Under the cap of a robot's larger joints, one piece carries the encoder's reader and leads heat away from the driver board above it. Three joints in each arm use it, 1,200 a year.

Positions are from the joint's axis.

- A cable tube turns in a flanged ball bearing, 27 mm outside and 4 mm wide, bonded in from below. The reader must be centred on that tube.
- Reader: below, 28 mm bore, two M2 screws at radius 20 mm, 40° and 220°.
- Three aluminium posts below, with M3 threads on an 80 mm circle, from 60°. Three brass spacers above, 5 mm across flats, clamp the plate: their M3 studs pass through it into the posts.
- Two heat pads above, 8 × 26 mm, centred at x = ±7.5, y = 24 mm.
- Narrowest housing: 105 mm bore. Most wires pass the edge around 0°, 120° and 240°, the motor's three phases near 150°.
- At 0° a cable clip snaps onto a straight edge 3 mm thick; its barb needs an opening from 3 to 5 mm behind the edge.
- Air up to 45 °C.

Heat has to spread from two pads to three posts, so this is a flat aluminium plate. 5052 sheet, 3 mm thick, fits the clip and is laser-cut in one go. Only the bearing's seat is bored afterwards, to 27.03 mm, which leaves room for retaining compound.

The bearing does the centring. The post holes are 3.6 mm for M3, so the plate can shift by 0.3 mm while the bearing finds the tube. Then the spacers are tightened, and the plate is true without a tight pattern of holes.

The reader is not, by that alone. Its own holes are 2.4 mm for M2, so it can sit 0.2 mm off the bearing. Before the plate goes in, a stepped plug, 20 mm in the bearing's bore and 28 mm in the reader's, must hold the reader central while its two screws are tightened.

The outside is 94 mm, which leaves 5.5 mm to the narrowest housing. Three flats, 44 mm from the axis, widen that to 8.5 mm where most wires pass. The posts sit between the flats, where the plate is widest. A 7 × 3 mm slot behind the flat at 0° takes the clip's barb.

The part in build123d (millimetres):

```python
"""Encoder plate large."""

from dataclasses import dataclass
from build123d import *

CLEAR = {2: 2.4, 3: 3.4, 4: 4.5, 5: 5.5, 6: 6.6, 8: 9}
BAND_STRETCH = 1.2
BOND = 0.1
RETAINER_GAP = 0.03  # for retaining compound
OUTPUT_Z = -7
GAP = 2
BAND_T = 1.5
RECESS_H = 1
CASE_PILOT_H = 3.5
LEAD_ROOM = 1.5  # between the winding and the rear flange
CIRCLIP_T = 1
CIRCLIP_GROOVE = 1.1
SNAP_RING_PLAY = 0.05
SNAP_RING_ROOM = 2.5  # its groove and the land behind it
OUTPUT_RING_T = 1.6
RING_SETTING = 1.5  # the output encoder's ring slides this far each way on the tube, for its gap to be set
READ_GAP = 1
READER_T = 3
PLATE_T = 3
BOARD_T = 1.6
SHORT_PILLAR = 5
PILLAR_ANGLE = 60
READER_ANGLE = 40
CAP_SEAM = 0.8
CORD = 2.5  # the cap's O-ring, squeezed radially by a fifth
GLAND_W = 2


@dataclass(eq=False)
class Joint:
    """The sizes of one joint module. Screws are (thread, length, count). Gears, motors and torques are sized for the arm's load"""

    size: int  # of the strain wave gear
    ratio: int
    rated: int  # N m: the motor's torque x ratio x 0.8, within the gear's permitted mean
    peak: int  # as the driver limits it, for two seconds
    speed: int
    housing_d: float
    wall: float
    branch_z: float
    rim_w: float  # the cap's rim
    spigot_d: float
    spigot_h: float
    spigot_screws: tuple
    output_pcd: float
    output_screws: tuple
    gear_d: float
    gear_pcd: float
    gear_screws: tuple
    ring_d: float
    ring_h: float
    roller_d: float
    race_w: float
    cup_d: float
    spline_h: float
    case_d: float
    case_flange: float
    case_screws: int
    ledge: float
    stator_d: float
    stator_bore: float
    stack: float
    winding: float
    slots: int
    bearing: tuple  # bore, outside, width
    preload: tuple  # the wave washer: fitted and free height, newtons as fitted
    seal: tuple  # outside, width
    nose_seal: tuple  # bore, outside, width
    tail_bearing: tuple  # bore, outside, width
    shaft_bore: float
    nose_d: float
    flats: float
    tube_body: float
    tube_bore: float
    back_t: float
    brake_d: float
    brake_h: float
    brake_pcd: float
    brake_screws: tuple
    lead_r: float
    lead_hole: float
    pillar_pcd: float
    post_flats: float
    encoder_d: float
    bundle_d: float
    board_d: float
    board_hole: float  # with its slit grommet out it passes the bus plugs, so that the board lifts off
    cap_pillar: float
    kit: str  # the two larger joints share encoders, plate and the outline of the driver

    def __post_init__(self):
        self.r = self.housing_d / 2
        self.seat_d = self.housing_d - 2 * BAND_T
        self.band_bore = self.seat_d - BAND_STRETCH
        self.screw_z = -(GAP + self.spigot_h + 0.5) / 2
        self.hub_d = self.nose_seal[1]
        self.tube_d = self.tail_bearing[0]
        self.tube_seat = self.tube_d + 2
        self.plate_bore = self.tail_bearing[1] + RETAINER_GAP
        self.gear_pilot = self.cup_d + 15
        self.nose_seal_z = OUTPUT_Z + self.race_w
        self.gland_d = self.housing_d - 2 * self.wall + CORD
        self.o_ring_bore = self.gland_d - GLAND_W - CORD
        self.rotor_seat = self.bearing[0] + 2.5
        self.case_pcd = (self.case_d + self.stator_d) / 2
        self.spline_z = OUTPUT_Z + self.ring_h
        self.case_z = self.spline_z + self.spline_h
        self.ledge_z = self.case_z + self.case_flange
        self.washer_z = self.case_z + RECESS_H + self.seal[1]
        self.front_z = self.washer_z + self.preload[0]
        self.rotor_z = self.washer_z + self.bearing[2] + self.winding + 0.5
        self.boss_z = self.rotor_z + self.stack + 1
        self.rear_z = self.boss_z + SNAP_RING_ROOM
        self.rear_top = self.rear_z + self.bearing[2]
        self.bore_groove = self.rear_z - CIRCLIP_T - SNAP_RING_PLAY
        self.shaft_groove = self.rear_top + CIRCLIP_T + SNAP_RING_PLAY - CIRCLIP_GROOVE
        self.case_bore = self.stator_d + BOND
        self.case_end = self.rotor_z + self.stack + self.winding + LEAD_ROOM + CASE_PILOT_H
        self.brake_z = self.case_end + self.back_t
        self.brake_top = self.brake_z + self.brake_h
        self.ring_top = self.brake_top + 6
        self.plate_z = self.ring_top + READ_GAP + READER_T
        self.plate_pillar = round(self.plate_z - self.brake_z)
        self.tube_step = self.ring_top - OUTPUT_RING_T - RING_SETTING
        self.tube_top = self.plate_z + PLATE_T + RING_SETTING
        self.board_z = self.plate_z + PLATE_T + SHORT_PILLAR
        self.cap_z = self.board_z + BOARD_T + self.cap_pillar
        self.length = self.cap_z - CAP_SEAM


LARGE = Joint(size=32, ratio=120, rated=280, peak=400, speed=120, housing_d=150, wall=5.5, branch_z=80, rim_w=9,
              spigot_d=137, spigot_h=15, spigot_screws=(5, 12, 16), output_pcd=68, output_screws=(6, 16, 16),
              gear_d=138, gear_pcd=125, gear_screws=(5, 30, 12), ring_d=115, ring_h=32, roller_d=100, race_w=16, cup_d=81, spline_h=12,
              case_d=115, case_flange=7, case_screws=6, ledge=11, stator_d=102, stator_bore=64, stack=35, winding=5, slots=18,
              bearing=(35, 47, 7), preload=(1.5, 3, 180), seal=(42, 4), nose_seal=(25, 32, 4), tail_bearing=(20, 27, 4), shaft_bore=22, nose_d=28, flats=26, tube_body=21, tube_bore=17, back_t=5,
              brake_d=70, brake_h=18, brake_pcd=62, brake_screws=(3, 22, 3), lead_r=44.5, lead_hole=8,
              pillar_pcd=80, post_flats=8, encoder_d=48, bundle_d=7, board_d=94, board_hole=19, cap_pillar=23, kit="large")
BOARD_FLAT = 3  # three flats let the wires by


def encoder_plate_sketch(j, bore):
    with BuildSketch() as outline:
        Circle(j.board_d / 2)
        Circle(bore / 2, mode=Mode.SUBTRACT)
        with PolarLocations(j.board_d / 2, 3):
            Rectangle(2 * BOARD_FLAT, j.board_d, mode=Mode.SUBTRACT)
        with PolarLocations(j.pillar_pcd / 2, 3, PILLAR_ANGLE):
            Circle(CLEAR[3] / 2 + 0.1, mode=Mode.SUBTRACT)
        with PolarLocations(j.encoder_d / 2 - 4, 2, READER_ANGLE):
            Circle(CLEAR[2] / 2, mode=Mode.SUBTRACT)
        with Locations((j.board_d / 2 - BOARD_FLAT - 4.5, 0)):  # for the barb of the clip that holds the bus
            SlotOverall(7, 3, rotation=90, mode=Mode.SUBTRACT)
    return outline.sketch


j = LARGE

with BuildPart() as plate:
    extrude(encoder_plate_sketch(j, j.plate_bore), PLATE_T)

result = plate.part
```
